The deck closes the top of an indoor inspection crawler, 200 x 508 mm outside, and carries 270 N of kit spread over at least 200 mm of its length. Measured from the centre of its underside (x across, y to the rear), the body offers M4 threads at x ±92, y ±97.5, ±108.5, ±235 and ±246. Six square-cornered motor mounts, 10 x 52 mm, centred at x ±91 and y 0 and ±203, stand 1 mm above the underside and must be held sideways. On top sit a servo frame with M4 threads at x -38 and -60, y -159.5 and -181.5, and two antennas with 6 mm stems at x ±57, y 242. A cable grommet needs a 14 mm hole at x -82, y -140.5. It is dry, and the deck comes off for service; 100 are needed a year.

The deck is a flat plate with many holes, so I rout it from phenolic laminate: no tooling, light, and cheap beside carbon.

Between the mounts it spans 182 mm. With the load in mid-span on a 200 mm strip, 4 mm gives 270 x 182 / 4 / (200 x 4² / 6) = 23 MPa, against about 50 that I allow for a lasting load.

The mounts enter pockets 1 mm deep and 10.1 x 52.1 mm, which leaves 0.05 a side. A round cutter can't leave a square corner, so each pocket has a 3.2 mm circle at every corner. 3 mm of plate remains above them.

The 20 screw holes are 4.5 mm, enough play for the M4 threads of body and servo frame to line up. The antennas get 6.5 mm holes and the grommet its 14. Everything but the pockets goes straight through, so the plate is cut from one side.

CAD program (build123d, mm):

```python
"""Deck."""

from build123d import *

CLEAR = {2: 2.4, 3: 3.4, 4: 4.5}
BODY_W = 200
BODY_L = 508
PLATE = 4
INNER_W = BODY_W - 2 * PLATE
INNER_L = BODY_L - 2 * PLATE
FRONT_Y = -BODY_L / 2
SIDES = (-1, 1)
LET_IN, LET_IN_PLAY, DOG_BONE_D = 1, 0.1, 3.2
BLOCK_W, BLOCK_L = 10, 19
PAIR_PITCH = 11
BLOCK_X = (INNER_W - BLOCK_W) / 2 + LET_IN
CORNER_Y, SIDE_BLOCK_Y = (INNER_L - BLOCK_L) / 2, 103
BLOCK_YS = (-CORNER_Y, -SIDE_BLOCK_Y, SIDE_BLOCK_Y, CORNER_Y)
DECK_HOLES = [(s * BLOCK_X, y + e * PAIR_PITCH / 2) for s in SIDES for y in BLOCK_YS for e in SIDES]
AXLE_PITCH = 203
AXLE_YS = (-AXLE_PITCH, 0, AXLE_PITCH)
MOUNT_W = 52
MOUNT_T = 10
MOUNT_X = (INNER_W - MOUNT_T) / 2
MOUNT_POCKETS = [(s * MOUNT_X, y) for s in SIDES for y in AXLE_YS]
ANTENNA_STEM = 6
ANTENNAS = [(s * 57, BODY_L / 2 - 12) for s in SIDES]
ANTENNA_HOLE = ANTENNA_STEM + 0.5
TILT_Y = FRONT_Y + 83.5
FRAME_FEET = [(x, s * 11) for x in (-38, -60) for s in SIDES]
GROMMET_AT, GROMMET_HOLE = (-82, TILT_Y + 30), 14  # passes the plugs
ON = (Align.CENTER, Align.CENTER, Align.MIN)


def mount_pockets():
    with BuildSketch() as pockets:
        with Locations(*MOUNT_POCKETS):
            Rectangle(MOUNT_T + LET_IN_PLAY, MOUNT_W + LET_IN_PLAY)
            with GridLocations(MOUNT_T + LET_IN_PLAY, MOUNT_W + LET_IN_PLAY, 2, 2):
                Circle(DOG_BONE_D / 2)
    return pockets.sketch


with BuildPart() as deck:
    Box(BODY_W, BODY_L, PLATE, align=ON)
    with Locations(*DECK_HOLES, *[(x, TILT_Y + y) for x, y in FRAME_FEET]):
        Hole(CLEAR[4] / 2)
    with Locations(*ANTENNAS):
        Hole(ANTENNA_HOLE / 2)
    with Locations(GROMMET_AT):
        Hole(GROMMET_HOLE / 2)
    extrude(mount_pockets(), LET_IN, mode=Mode.SUBTRACT)

result = deck.part
```
